Between the shoulder and elbow of a 5 kg robot arm, two metal collars are joined by a tube. Their sockets are bored 86.3 mm, 32 mm deep, and their floors are 225 mm apart on one axis. Each socket has two opposite holes for 4 mm cross pins, 10 mm from its floor. From the shoulder end, a light hose clip sits on the outside at 147 mm; its two M3 screws stand 21° to each side of its middle. Seen from the elbow end, one pin hole of each collar lies 12° anticlockwise from the clip's middle. Three thin leads run inside. The tube bends under 105 N m with the arm stretched out, and 157 N m at the shoulder motor's peak. The elbow must not be able to twist out of line with the shoulder. Volume is 200 a year, indoors, close to patients.

Stiffness per kilogram matters in an arm, so I choose a wide, thin tube in 6061-T6, turned to 86 mm outside with a 3 mm wall. That leaves a glue line of 0.15 mm in the sockets.

Stress is low: 157,000 / 15,700 = 10 MPa at the motor's peak. Between the collars 161 mm of tube is free. 105 N m turns one end against the other by 105,000 × 161 / (69,000 × 674,000) = 0.36 mrad, about a quarter of a millimetre at the wrist. The 3 mm wall also gives the clip's M3 screws six turns of thread.

Glue over 32 mm carries the load. Two opposite 4 mm cross-pin holes at each end, 10 mm from the edge, set the angle between shoulder and elbow and back up the bond. The edges are broken by 0.3 mm so that they don't scrape the glue off.

CAD program (FreeCAD, mm):

```python
"""Upper arm tube."""

import FreeCAD as App
import Part
from FreeCAD import Vector

UPPER_ARM = 425
LARGE_BRANCH = 77
TIGHT = 0.02
BREAK = 0.3
UPPER_TUBE = (86, 3)
COLLAR_FLARE, SHOULDER_COLLAR, ELBOW_COLLAR, UPPER_LAP = 32, 38, 8, 32
LAP_PIN, LAP_PIN_AT, UPPER_PIN_ANGLE = (4, 10), 10, 102  # two cross pins clock each glued lap
SADDLE_SCREW_ANGLE = 21
UPPER_CLIP = (262, 80, 0)


def radial(radius, z, count, start):
    """Places round a cylinder, each with Z pointing outward."""
    places = []
    for k in range(count):
        turn = App.Rotation(Vector(0, 0, 1), start + 360 * k / count)
        outward = turn * App.Rotation(Vector(0, 1, 0), 90)
        places.append(App.Placement(turn.multVec(Vector(radius, 0, z)), outward))
    return places


def drill(shape, places, diameter, depth, above):
    """Holes that run down the Z axis of each place."""
    hole = Part.makeCylinder(diameter / 2, depth + above, Vector(0, 0, -depth))
    return shape.cut([hole.transformed(place.toMatrix()) for place in places])


def sleeve(outside, inside, z0, z1, broken):
    outer = Part.makeCylinder(outside / 2, z1 - z0, Vector(0, 0, z0))
    inner = Part.makeCylinder(inside / 2, z1 - z0, Vector(0, 0, z0))
    part = outer.cut(inner)
    return part.makeChamfer(broken, [e for e in part.Edges if isinstance(e.Curve, Part.Circle)])


UPPER_TUBE_SPAN = (LARGE_BRANCH + SHOULDER_COLLAR + COLLAR_FLARE - UPPER_LAP, UPPER_ARM - LARGE_BRANCH - ELBOW_COLLAR - COLLAR_FLARE + UPPER_LAP)
LENGTH = UPPER_TUBE_SPAN[1] - UPPER_TUBE_SPAN[0]

LAP_PINS = [place for z in (LAP_PIN_AT, LENGTH - LAP_PIN_AT)
            for place in radial(UPPER_TUBE[0] / 2 + 6.5, z, 2, UPPER_PIN_ANGLE)]
SADDLE_SCREWS = [radial(UPPER_TUBE[0] / 2, UPPER_CLIP[0] - UPPER_TUBE_SPAN[0], 1, 90 + UPPER_CLIP[2] + side * SADDLE_SCREW_ANGLE)[0]
                 for side in (-1, 1)]

tube = sleeve(UPPER_TUBE[0], UPPER_TUBE[0] - 2 * UPPER_TUBE[1], 0, LENGTH, BREAK)
tube = drill(tube, SADDLE_SCREWS, 3, UPPER_TUBE[1] + 1, above=1)
tube = drill(tube, LAP_PINS, LAP_PIN[0] + TIGHT, LAP_PIN[1], above=5)

result = tube
Part.show(result)
```
